- Carries a spray head beside a quadcopter's rear arm. The same piece must suit the left and the right arm.
- Datum: the arm's axis at the head's station; x along the arm, y sideways, z up.
- The arm is a plain carbon tube, 50 mm across, that may not be drilled here.
- The motor's mount passes over the arm at z = 28. It begins 25 mm from the datum, toward the motor.
- The head hangs from a folded bridge, 66 mm along the arm and 45 mm wide over its bends, with a flat of 31 mm between them. It seats upward at z = -38, centred on y = 52, with two M5 screws from below at x = ±16.
- The head weighs about 1 kg, and its lowest point is at z = -376. It must take a 50 N knock there from any side without turning on the arm.
- Pesticide, fertiliser and vibration.
- 800 a year.

With no holes allowed in the tube, the collar has to hold by friction. A knock turns it with 50 N x 0.376 m = 18.8 N m. Two M5 pinch screws at about 2 kN each, tightened to 2 N m, give 0.15 x 8 kN x 25 mm = 30 N m. They bend the 6 mm upper ear to 4 kN x 9.25 mm / 384 mm³ = 96 MPa. Twice that pull would give 193 MPa, and 6063-T6 may yield at 170 MPa, so they must not be tightened further. The weak spot is the ring's 2.75 mm wall beside the ears: it gets 4 kN x 11.6 mm / 81 mm³ = 573 MPa, and yields even if the tube behind it takes half. As drawn, the ears can then tilt, and the 30 N m isn't sure. Before the die is cut, this wall must grow to 6 mm beside both ears, thinning to 2.75 mm at z = ±20. That brings it to 4 kN x 10 mm / 384 mm³ = 104 MPa. The grip is 64 mm long, which spreads the squeeze over the carbon.

The section is the same all along the arm, so it is a 6063 extrusion, sawn to length. The ring's wall is 2.75 mm. A fully round ring would leave only 0.25 mm under the motor's mount, which the tolerances of the extruded wall and of the mount can use up. So the ring has a flat on top at z = 27.25, for a gap of 0.75 mm. The wall left there is 2.25 mm, and the screws' pull gives it 4 kN / 144 mm² = 28 MPa. A 2 mm slit through the ears on one side lets it close.

On the other side a 7 mm pad takes the bridge, with M5 threads at its screws. A hollow between ring and pad saves mass and leaves a closed box that resists twisting. At the line of threads the knock gives 50 N x 0.338 m / 441 mm³ = 38 MPa.

The piece is the same from both ends, so turning it round suits the other arm.

CAD program (CadQuery, mm):

```python
"""Atomizer collar."""

import cadquery as cq

TUBE_D = 50
STALK_AT = (-130, 52, -68)
YOKE_TOP = 30
YOKE_SCREW = 16
COLLAR_L = 64
COLLAR_SLIT = 2

PAD_Z = STALK_AT[2] + YOKE_TOP
COLLAR_EAR = -37
COLLAR_FLAT = 27.25  # height of the ring's flat top, under the motor's mount

ring = cq.Workplane("YZ").circle((TUBE_D + 5.5) / 2).extrude(COLLAR_L / 2, both=True)
# clears the motor's mount
mount = (
    cq.Workplane("XY", origin=(0, 0, COLLAR_FLAT))
    .box(COLLAR_L, TUBE_D, TUBE_D - COLLAR_FLAT, centered=(True, True, False))
)

ear = (
    cq.Workplane("YZ")
    .moveTo(COLLAR_EAR - 7, -8)
    .lineTo(-20, -8)
    .lineTo(-20, 7)
    .lineTo(COLLAR_EAR - 7, 7)
    .close()
    .extrude(COLLAR_L / 2, both=True)
    .edges("|X")
    .fillet(2)
)

arm = (
    cq.Workplane("YZ")
    .polyline([
        (10, -24),
        (18, PAD_Z),
        (STALK_AT[1] + 18, PAD_Z),
        (STALK_AT[1] + 18, PAD_Z + 7),
        (42, PAD_Z + 7),
        (26, -6),
    ])
    .close()
    .extrude(COLLAR_L / 2, both=True)
    .edges("|X and (<Z or >Y)")
    .fillet(2)
    .edges(cq.selectors.NearestToPointSelector((0, 42, PAD_Z + 7)))
    .fillet(3)
)

window = (
    cq.Workplane("YZ")
    .polyline([(18.5, -26.5), (21.5, PAD_Z + 4.5), (37, PAD_Z + 4.5), (27, -16.5)])
    .close()
    .extrude(COLLAR_L / 2, both=True)
    .edges("|X")
    .fillet(1)
)

tube = cq.Workplane("YZ").circle(TUBE_D / 2).extrude(COLLAR_L / 2, both=True)
slit = cq.Workplane("XY", origin=(0, -35, 0)).box(COLLAR_L, 30, COLLAR_SLIT)

pad_taps = (
    cq.Workplane("XY", origin=(0, STALK_AT[1], PAD_Z))
    .rarray(2 * YOKE_SCREW, 1, 2, 1)
    .circle(5 / 2)
    .extrude(10)
)
ear_screws = (
    cq.Workplane("XY", origin=(0, COLLAR_EAR, 0))
    .rarray(2 * YOKE_SCREW, 1, 2, 1)
    .circle(5.5 / 2)
    .extrude(7)
)
ear_taps = (
    cq.Workplane("XY", origin=(0, COLLAR_EAR, 0))
    .rarray(2 * YOKE_SCREW, 1, 2, 1)
    .circle(5 / 2)
    .extrude(-10)
)

result = (
    ring.cut(mount)
    .union(ear)
    .union(arm)
    .cut(window)
    .cut(tube)
    .cut(slit)
    .cut(pad_taps)
    .cut(ear_screws)
    .cut(ear_taps)
)
```
